Eleven cross members carry the aluminium table of a plate-cutting machine. On each we need something that brings the table to one true level and takes its screws.

Datum: the middle of the cross member's top, x across the machine, z up.
- Cross member: steel tube, 80 mm wide, ending at x = ±525. The bed's side beams go on from there, level with it.
- Table underside: z = 15, the same on all eleven. After welding, the bed may be out by a few millimetres.
- Table screws: M8, at x = ±185 and ±555, in two rows 20 mm either side of the middle, because two plates can meet here. They reach 11 mm below the table.
- The table's edges are at x = ±610.

Each member takes up to 1.9 kN. Make 220 a year.

Level is the point, and a welded bed isn't level. So the pad is S235 flat bar that goes on 5 mm too thick. Once the bed is welded and stress-relieved, all eleven are faced to 15 mm in the same plane.

The length, 1,180 mm, carries it past the cross member and onto the side beams, so the outer screws at ±555 have 35 mm of metal beyond them, and the ends stay under the table. The 70 mm width leaves 15 mm outside each screw row and ends 5 mm inside the tube's sides, where the weld goes.

Eight M8 holes are tapped through after facing. The 15 mm thickness takes the screws' 11 mm. Every pad has both rows, although some use only one, so there is a single piece to saw and stock. It is painted with the bed, with the seat masked.

The model, in FreeCAD:

```python
"""Table pad."""

import FreeCAD as App
import Part
from FreeCAD import Vector

BED_TOP = 735
TABLE_T = 30
TABLE_TOP = 780
FIELD_Y = 370
GROOVE_Y = [FIELD_Y * (i - 1.5) for i in range(4)]
TABLE_SCREW_X = 20
TABLE_PAD_W, TABLE_PAD_L, TABLE_PAD_T = 70, 1180, TABLE_TOP - TABLE_T - BED_TOP


def holes(points, d, depth):
    """Plain holes down from each point."""
    return [Part.makeCylinder(d / 2, depth, point, Vector(0, 0, -1)) for point in points]


def grid(xs, ys, z):
    return [Vector(x, y, z) for x in xs for y in ys]


def about(middle, span):
    return (middle - span / 2, middle + span / 2)


pad = Part.makeBox(TABLE_PAD_L, TABLE_PAD_W, TABLE_PAD_T,
                   Vector(-TABLE_PAD_L / 2, -TABLE_PAD_W / 2, 0))
pad = pad.cut(holes(grid(GROOVE_Y, about(0, 2 * TABLE_SCREW_X), TABLE_PAD_T), 8, TABLE_PAD_T))

result = pad
Part.show(result)
```
